The window of an underwater lamp must be held on the lamp's body, and be replaceable by hand. Distances count from the window's rear face, which rests on the end of the body.

- The window is toughened glass, 26.4 mm across and 2.5 mm thick.
- The body is aluminium with an outside thread M28 x 1, from 1.5 to 10 mm behind the datum. A clamp round the body starts at 10 mm.
- A rubber ring behind the glass pushes it outward with up to 200 N until it is seated. Water pressure pushes it inward.
- The clear opening is at least 22 mm.
- The outside is no more than 36 mm across.
- Depth 50 m, fresh and sea water.
- 1,000 a year.

Water pressure seats the glass on the body, so this part only has to overcome the rubber ring. A threaded cap with an inward lip does that, and a knurl round its outside lets it come off by hand.

It is turned from 6061, the body's own metal, and anodised. The lip is 1.5 mm thick. At its root, 200 N over pi x 27 x 1.5 mm is under 2 MPa in shear. If the glass bears on the lip's very edge, 1.3 mm from the root, the lip bends at about 8 MPa; 6061-T6 yields at about 240. The opening of 24.4 mm leaves 1 mm of lip over the edge of the glass, and is bevelled by 0.5 mm in front.

Behind the lip the bore is 27 mm, so the 26.4 mm glass drops in with 0.3 mm of play all round and isn't squeezed at its rim. The M28 x 1 thread follows and fully engages the body over about 6 mm. The outside is 32 mm, which leaves 2 mm of wall over the thread, and 1.6 mm under the knurl's grooves.

A smooth outside would miss the need for a change by hand. With 200 N on the thread and the lip, and friction of 0.2, the cap takes about 200 x 0.2 x (14 + 13) mm = 1.1 N m to free. Wet fingers that pinch it with 80 N, at friction of 0.3, would give only 0.3 x 80 x 32 mm = 0.8 N m. So the outside has a straight knurl of 1 mm pitch, 0.4 mm deep. On its 45-degree flanks the same fingers hold (1 + 0.3) / (1 - 0.3) = 1.9 times the force that presses them. Even if only a quarter of the pinch bears on the flanks, that gives (0.25 x 1.9 + 0.75 x 0.3) x 80 x 32 mm = 1.8 N m. The knurl is rolled before the bore is cut, on a blank of 31.7 mm; its crests rise to 32 mm, well within 36.

The whole length is 13 mm. It ends 1 mm short of the clamp, so it always tightens on the glass first.

The model, in CadQuery:

```python
"""Bezel. z runs from its front face toward the body; the window's rear face, from which the brief counts, is at z = 4."""

import cadquery as cq

LAMP_D = 32
LAMP_SEAT = 28
BEZEL_L = 13
BEZEL_OPENING = 24.4
GLASS_Z = (1.5, 4)
KNURL, KNURL_DEPTH = 100, 0.4  # straight grooves round the outside, at a pitch of 1 mm

LAMP_R, SEAT_R, ROOT_R = LAMP_D / 2, LAMP_SEAT / 2, LAMP_SEAT / 2 - 0.5
BEZEL_OUTSIDE = [(LAMP_R - 0.8, 0), (LAMP_R, 0.8), (LAMP_R, BEZEL_L - 0.5), (LAMP_R - 0.5, BEZEL_L)]
BEZEL_INSIDE = [(BEZEL_OPENING / 2 + 0.5, 0), (BEZEL_OPENING / 2, 0.5), (BEZEL_OPENING / 2, GLASS_Z[0]), (ROOT_R, GLASS_Z[0]), (ROOT_R, BEZEL_L - 0.7), (SEAT_R + 0.2, BEZEL_L)]
BEZEL_THREAD = (GLASS_Z[1] + 1, BEZEL_L)

thread_room = (
    cq.Workplane("XY", origin=(0, 0, BEZEL_THREAD[0]))
    .circle(LAMP_SEAT / 2)
    .extrude(BEZEL_THREAD[1] - BEZEL_THREAD[0])
)

# the knurl, for wet fingers; its cutters stand 0.05 out of the surface
knurl = (
    cq.Workplane("XY")
    .polarArray(LAMP_R + 0.05, 180 / KNURL, 360, KNURL)
    .polygon(4, 2 * (KNURL_DEPTH + 0.05))
    .extrude(BEZEL_L)
)

result = (
    cq.Workplane("XZ")
    .polyline([*BEZEL_OUTSIDE, *BEZEL_INSIDE[::-1]])
    .close()
    .revolve(360, (0, 0, 0), (0, 1, 0))
    .cut(thread_room)
    .cut(knurl)
)
```
